Customers fit their own inductive switches to our gripper, and this part holds one. The switch has an 8 mm barrel and lies parallel to the gripper's axis, 6.5 mm above a flat pocket floor. It must slide to its depth, be clamped without damage, and come out again.

Take the point on the floor under the switch's axis as datum. The floor has three M3 threads: two on one side, 6.3 mm across from the axis and 3.8 mm either way along it, and one on the other side, 6.3 mm across and level with the datum. A second pocket on the gripper has the mirrored pattern and should take the same part.

Keep within 25 mm across, 17 mm along the axis and 16 mm above the floor. Radii of 2.6 mm run along both sides of the floor and leave 20.2 mm of it flat, centred on the datum, so the foot must be narrower than that. Only the switch's weight and robot accelerations load it. Two go on every gripper, 2,400 a year.

With 2,400 a year of one small shape, a mould pays. Glass-filled PA6 is stiff enough to hold a switch and gives enough to clamp it.

The block is 19.6 × 16 × 13 mm, with the 8 mm bore halfway through its thickness. Its screw holes are symmetrical along the bore, so turned end for end it fits the mirrored pocket. The mould parts on the bore's axis, and both halves taper by 0.5°.

Two screws fix one side to the floor. On the other side a 0.6 mm slit runs out from the bore, and the third screw draws it shut round the barrel. With no switch in place the slit closes before the plastic is overstrained.

The screw heads sink 3 mm into pockets on the outer face. Small cored holes beside the slit thin the heavy section. The thinnest walls are about 0.5 mm, between the head pockets and the block's sides, and 0.65 mm, between the screw holes and the bore.

The part in FreeCAD (millimetres):

```python
"""Sensor bracket."""

import FreeCAD as App
import Part
from FreeCAD import Vector
from math import radians, tan

EDGE = 0.3  # edge break
CLEAR = {2: 2.4, 2.5: 2.7, 3: 3.3, 4: 4.5, 6: 6.6, 8: 8.5}
POCKET_R = 34
SENSOR_R = 40.5
SENSOR_D = 8
BRACKET_W = 19.6
BRACKET_H = 16
BRACKET_T = 13
BRACKET_CORNER, BRACKET_EDGE, DRAFT = 1.5, 0.4, 0.5
BRACKET_M, BRACKET_Y, BRACKET_PITCH, BRACKET_HEAD_D, BRACKET_HEAD_DEPTH = 3, 6.3, 7.6, 5.9, 3
BRACKET_SCREWS = ((BRACKET_Y, BRACKET_PITCH / 2), (BRACKET_Y, -BRACKET_PITCH / 2), (-BRACKET_Y, 0))
SLIT = 0.6  # with no switch in it, the slit shuts before the clamp is overstrained
CORE_D, CORE_DEPTH, CORE_Y, CORE_Z = 3, 4, 6.6, 3.4  # coring beside the slit


def outline(z):
    """The bracket's rounded outline at height z, drawn in by the draft."""
    x, y = BRACKET_H / 2 - BRACKET_CORNER, BRACKET_W / 2 - BRACKET_CORNER
    r = BRACKET_CORNER - abs(z) * tan(radians(DRAFT))
    centres = ((x, y), (-x, y), (-x, -y), (x, -y))
    arcs = [
        Part.makeCircle(r, Vector(cx, cy, z), Vector(0, 0, 1), 90 * i, 90 * (i + 1))
        for i, (cx, cy) in enumerate(centres)
    ]
    edges = []
    for arc, following in zip(arcs, arcs[1:] + arcs[:1]):
        edges += [arc, Part.makeLine(arc.Vertexes[-1].Point, following.Vertexes[0].Point)]
    return Part.Wire(edges)


def bracket_block():
    """The bracket's outside: z points away from the housing, and the mould parts at z = 0, on the sensor's axis."""
    back = SENSOR_R - POCKET_R
    top = BRACKET_T - back
    upper = Part.makeLoft([outline(0), outline(top)], True, True)
    lower = Part.makeLoft([outline(-back), outline(0)], True, True)
    block = upper.fuse(lower).removeSplitter()
    return block.makeFillet(BRACKET_EDGE, [e for e in block.Edges if e.CenterOfMass.z > top - 0.01])


def bracket_hollows():
    """One half of the bore for an M8 switch, of the slit that the third screw draws shut, and of the coring beside it."""
    end, slope = BRACKET_H / 2, tan(radians(DRAFT))
    profile = Part.makePolygon([
        Vector(0, 0, -SLIT / 2),
        Vector(end, 0, -SLIT / 2 - end * slope),
        Vector(end, 0, SLIT / 2 + end * slope),
        Vector(0, 0, SLIT / 2),
        Vector(0, 0, -SLIT / 2),
    ])
    slit = Part.Face(profile).extrude(Vector(0, -(BRACKET_W / 2 + 2), 0))

    # drawn along z, then turned so that x, y, z become y, z, x
    side = App.Placement(Vector(end, 0, 0), App.Rotation(Vector(1, 1, 1), 120))
    bores = [
        Part.makeCylinder(SENSOR_D / 2, end, Vector(0, 0, -end)),
        Part.makeCone(SENSOR_D / 2, SENSOR_D / 2 + EDGE, EDGE, Vector(0, 0, -EDGE)),
    ]
    for z in (CORE_Z, -CORE_Z):
        bores.append(Part.makeCone(CORE_D / 2 - 2 * slope * CORE_DEPTH, CORE_D / 2, CORE_DEPTH, Vector(-CORE_Y, z, -CORE_DEPTH)))
    return slit.multiFuse([b.transformed(side.toMatrix()) for b in bores]).removeSplitter()


back, hollows = SENSOR_R - POCKET_R, bracket_hollows()
bracket = bracket_block()
bracket = bracket.cut([hollows, hollows.mirror(Vector(0, 0, 0), Vector(1, 0, 0))]).removeSplitter()

top = BRACKET_T - back
for y, x in BRACKET_SCREWS:
    bracket = bracket.cut(Part.makeCylinder(CLEAR[BRACKET_M] / 2, BRACKET_T, Vector(x, y, top - BRACKET_T)))
    bracket = bracket.cut(Part.makeCone(
        BRACKET_HEAD_D / 2 - BRACKET_HEAD_DEPTH * tan(radians(DRAFT)),
        BRACKET_HEAD_D / 2,
        BRACKET_HEAD_DEPTH,
        Vector(x, y, top - BRACKET_HEAD_DEPTH),
    ))

result = bracket.removeSplitter()
Part.show(result)
```
